An 8 mm hardened rod, ground to 7.96 mm, slides through a 3 mm aluminium plate at the end of an arm. I need the bearing between them. The plate's hole is 10 mm.

The rod travels 104 mm at up to 50 mm/s, greased with MoS2, in dry surroundings. A hard landing on both front wheels presses it sideways with about 390 N. Ahead of the plate a cross bar comes to within 1 mm, so nothing should stand out there. Behind the plate 38 mm is free along the rod. The bearing has to stay in place without screws. Each vehicle has two, so plan for four a year.

Three millimetres of plate is too short a guide, so the bush gets its length behind the plate, where there is room. A 12 mm head stands 7 mm back, and a 3 mm spigot fills the plate and ends flush in front. The rod runs in 10 mm of bronze, and 390 N over 8 × 10 mm is 4.9 MPa.

Phosphor bronze suits slow, greased sliding on a hardened rod. The spigot is 0.04 mm larger than its hole and is pressed in from behind until the head meets the plate. Pressing squeezes the bore, so it is turned to 8.03 mm and closes towards the rod's size. Chamfers of 0.3 mm at the outer ends ease the pressing and the rod's entry.

CAD program (FreeCAD, mm):

```python
"""Plate bush."""

import math
import FreeCAD as App
import Part
from FreeCAD import Vector

TIGHT = 0.04
ROD_D = 8
FRONT_T = 3
BUSH_D, BUSH_HEAD, BUSH_SPIGOT = 12, 7, 10


def broken(corners):
    """The points of a closed outline; a corner with a third number is chamfered by it."""
    points = []
    for before, (x, y, *c), after in zip(corners[-1:] + corners[:-1], corners, corners[1:] + corners[:1]):
        for other in (before, after) if c else ():
            share = c[0] / math.dist((x, y), other[:2])
            points.append((x + (other[0] - x) * share, y + (other[1] - y) * share))
        if not c:
            points.append((x, y))
    return points


def turned(profile):
    """Revolves a half section of (radius, z, chamfer) about z."""
    points = [Vector(r, 0, z) for r, z in broken(profile)]
    face = Part.Face(Part.makePolygon(points + points[:1]))
    return face.revolve(Vector(0, 0, 0), Vector(0, 0, 1), 360)


def bush_profile(bore_d, head_d, head, spigot):
    """The head lies under z = 0, the spigot in a plate."""
    return [
        (bore_d / 2, -head, 0.3),
        (head_d / 2, -head, 0.3),
        (head_d / 2, 0),
        ((spigot + TIGHT) / 2, 0),
        ((spigot + TIGHT) / 2, FRONT_T, 0.3),
        (bore_d / 2, FRONT_T),
    ]


PLATE_BUSH = bush_profile(ROD_D + 0.03, BUSH_D, BUSH_HEAD, BUSH_SPIGOT)  # its bore closes to size in the plate


def make_plate_bush():
    return turned(PLATE_BUSH)


result = make_plate_bush()
Part.show(result)
```
